The fog from our disinfecting robot leaves through four arms on top of its mast. They are all the same, so 800 a year. Each sits on a flat seat that is tilted so that the arm rises outward at 23.5 degrees. On the seat stands a hollow spigot, 46.6 mm wide and 25.6 mm high at its foot, 6 mm long, with rounded corners and a slight taper.

Measured from the seat along the arm, the fog should leave at least 130 mm out, so that the four clouds don't merge over the mast, and nothing may reach beyond 170 mm. It should leave upward as well as outward, and faster than it came in. Drops must run back to the seat. The arms are seen from all sides and are white. The fog is water-based disinfectant, and now and then somebody knocks an arm.

Faster fog means a narrowing duct, and that is also the shape that leaves a mould easily. The arm is a flattened horn that tapers from 51 × 30 mm at the seat toward 25 × 11 mm at 183 mm, and is cut off before that. Its sides draw in by 4 and 3 degrees, so a plain tapered core pulls out through the root.

With 800 a year, one small single-cavity tool pays for itself, and ABS comes out white and smooth without paint. The wall is 2 mm throughout. The gate is at the root, where the joint hides its mark.

Inside, the root measures 47 × 26 mm and slips over the spigot with 0.2 mm all round for glue.

The mouth is cut back on top: the upper edge ends at 138 mm, the lower at 160 mm. The opening therefore looks upward, while the lower lip catches drops. The floor slopes back to the seat and returns them.

The part in CadQuery (millimetres):

```python
"""Spray branch."""

import cadquery as cq

BRANCH_SIZES = ((51, 30), (25, 11))
BRANCH_LONG = 183
MOUTH = (138, 160)
BRANCH_WALL = 2


def branch_section(sizes, sunk, at=0.0):
    return (
        cq.Sketch()
        .rect(sizes[0] - 2 * sunk, sizes[1] - 2 * sunk)
        .vertices()
        .fillet(0.42 * sizes[1] - sunk)
        .reset()
        .moved(cq.Location(cq.Vector(0, 0, at)))
    )


def branch_form(sunk):
    """A flattened horn that tapers along z."""
    return (
        cq.Workplane("XY")
        .placeSketch(
            branch_section(BRANCH_SIZES[0], sunk),
            branch_section(BRANCH_SIZES[1], sunk, BRANCH_LONG),
        )
        .loft(ruled=True)
    )


# the mouth is cut back on top, so that it looks upward
mouth = (
    cq.Workplane("YZ")
    .polyline([(20, MOUTH[0]), (3, MOUTH[0]), (-3, MOUTH[1]), (-20, MOUTH[1]), (-20, 200), (20, 200)])
    .close()
    .extrude(30, both=True)
)

result = branch_form(0).cut(branch_form(BRANCH_WALL)).cut(mouth)
```
